An oven door is drawn shut by hand levers on its right side. Each lever turns on a base on the door.

Datum: the lever's axis on the door's side; heights are outward from that face.
- Door: M5 threads 6 mm forward of the axis, 14 mm above and 88 mm below it.
- Lever: turns on an M8 × 1 shoulder screw, seated at height 10 mm. It swings 60° forward.
- Stops: shut, the lever's web rests at 4 mm forward. Open, its hook rests at 2 mm rearward. The hook's heel sweeps a radius of 23.5 mm.
- A padlock shackle, up to 8 mm, locks the web to the base 56 mm below the axis, at height 18.5 mm.
- The cabinet's keeper arm reaches over the base at heights 5 to 9.5 mm, and to 7.9 mm from the axis.
- Loads: 310 N from the hook at height 13 mm, 100 N by hand at height 22.5 mm, 110 mm below the axis.
- Visible, wiped clean; 600 a year.

Bearing, two stops and a padlock eye must fit round an arm that reaches in between them. Milled from solid, most of the metal would become chips. At 600 a year I cast it in stainless by lost wax, then face and tap the boss, drill, and polish.

- **Plate, 4 mm.** The keeper arm passes 1 mm above it. The countersunk screw heads lie flush.
- **Boss, 15 mm across and 10 mm high.** It clears the arm's nearest setting by 0.4 mm. At its root the bending is (310 × 9 + 100 × 18.5) / 304 = 15 MPa.
- **One lug for three jobs.** It is 6 mm thick: its front face stops the web, its rear face stops the hook, and a 9 mm hole takes the shackle. It starts 24.5 mm below the axis, 1 mm outside the hook's heel.
- **Lug strength.** A hand on the shut lever presses it with 100 × 110 / 56 = 196 N. Even at its top edge this gives 196 × 21.5 / 291 = 14 MPa. Pushed on when open, the lever bears harder: its hook meets the lug's near end with up to 100 × 110 / 24.5 = 449 N. If only the low part there, 15.5 mm long and 16 mm high, carries this at its top edge, it sees 449 × 12 / 93 = 58 MPa; the cast steel yields at about 205 MPa.

The part in build123d (millimetres):

```python
"""Latch base, about the lever's axis on the door's side: x runs rearward, y up, z outward. RIGHT and BACK are merely +x and +y here."""

from build123d import *

RIGHT = (1, 0, 0)
BACK = (0, 1, 0)
BOTH = (-1, 1)
UNDER = (Align.CENTER, Align.CENTER, Align.MAX)
CUT = Mode.SUBTRACT


def facing(way, x, y, z, along=None):
    """A place at x, y, z whose own z points that way."""
    return Plane((x, y, z), x_dir=along or (BACK if way[0] else RIGHT), z_dir=way).location


CLEAR = {3: 3.4, 4: 4.5, 5: 5.5, 6: 6.6, 8: 9}
LATCH_L, LATCH_W, LATCH_T, LATCH_DROP, LATCH_SCREWS_APART, LATCH_SCREW_X = 120, 32, 4, 37, 102, -6
KEEPER_SCREW_X = 44.5
SHIM_T, SHIMS = 0.5, 2  # one more or less under a keeper brings its arm midway between latch base and hook
KEEPER_Z = SHIMS * SHIM_T
LEVER_FROM = 10.5
LEVER_FRONT = -4
LUG_BACK = 2
PADLOCK_AT = (-56, 18.5)
PADLOCK_D = 9
WAVE_T = 0.5
BOSS_TOP = LEVER_FROM - WAVE_T
PIVOT_THREAD = 8
HUB_D = 15
HEEL_R = 23.5
LATCH_HOLES, KEEPER_HOLES = ([Pos(x, s * LATCH_SCREWS_APART / 2 - LATCH_DROP, z + LATCH_T) for s in BOTH] for x, z in ((LATCH_SCREW_X, 0), (KEEPER_SCREW_X, KEEPER_Z)))


def rod(d, z0, z1, mode=Mode.ADD, at=((0, 0),)):
    """Cylinders along z."""
    with Locations(*((x, y, (z0 + z1) / 2) for x, y in at)):
        Cylinder(d / 2, abs(z1 - z0), mode=mode)


def holes(screws, d, depth, piece_at=Location()):
    """A hole under the head of each screw, in the piece that stands at piece_at."""
    with Locations(*(piece_at.inverse() * at for at in screws)):
        Cylinder(d / 2, depth, align=UNDER, mode=CUT)


def countersunk(screws, size, depth):
    """Holes for ISO 10642 screws."""
    holes(screws, CLEAR[size], depth)
    with Locations(*screws):
        Cone(size / 2, 1.12 * size, 0.62 * size, align=UNDER, mode=CUT)


def outline(points, plane=Plane.XY, radius=0):
    """A sketch through the points, with all corners rounded to radius."""
    with BuildSketch(plane) as sketch:
        with BuildLine():
            Polyline(*points, close=True)
        make_face()
        if radius:
            fillet(sketch.vertices(), radius)
    return sketch.sketch


def slab(length, width, radius, z0, z1, mode=Mode.ADD, at=((0, 0),)):
    """Rectangles with round corners, from z0 to z1."""
    with BuildSketch(Plane.XY.offset(z0)) as sketch:
        with Locations(*at):
            RectangleRounded(length, width, radius)
    extrude(sketch.sketch, z1 - z0, mode=mode)


def latch_plate(x0, width, z=0, thick=LATCH_T):
    slab(width, LATCH_L, 3, z, z + thick, at=[(x0 + width / 2, -LATCH_DROP)])


def padlock_hole():
    holes([facing(RIGHT, LATCH_W / 2, *PADLOCK_AT)], PADLOCK_D, LATCH_W)


def latch_base_casting(stock=0):
    """The padlock lug stops the lever's web when shut and its hook when open."""
    lug = [(-HEEL_R - 1, 1), (-HEEL_R - 1, 16), (-40, 16), (-48, 25.5), (-65, 25.5), (-73, 8), (-73, 1)]
    with BuildPart() as part:
        latch_plate(-LATCH_W / 2, LATCH_W)
        rod(HUB_D, 0, BOSS_TOP + stock)
        extrude(outline(lug, Plane.YZ.offset(LEVER_FRONT), 2), LUG_BACK - LEVER_FRONT, dir=RIGHT)
        fillet(part.faces().filter_by(Plane.XY).filter_by_position(Axis.Z, LATCH_T - 0.1, LATCH_T + 0.1).edges(), 0.8)
    return part.part


with BuildPart() as part:
    add(latch_base_casting())
    padlock_hole()
    rod(PIVOT_THREAD, 0, BOSS_TOP, CUT)
    countersunk(LATCH_HOLES, 5, LATCH_T)

result = part.part
```
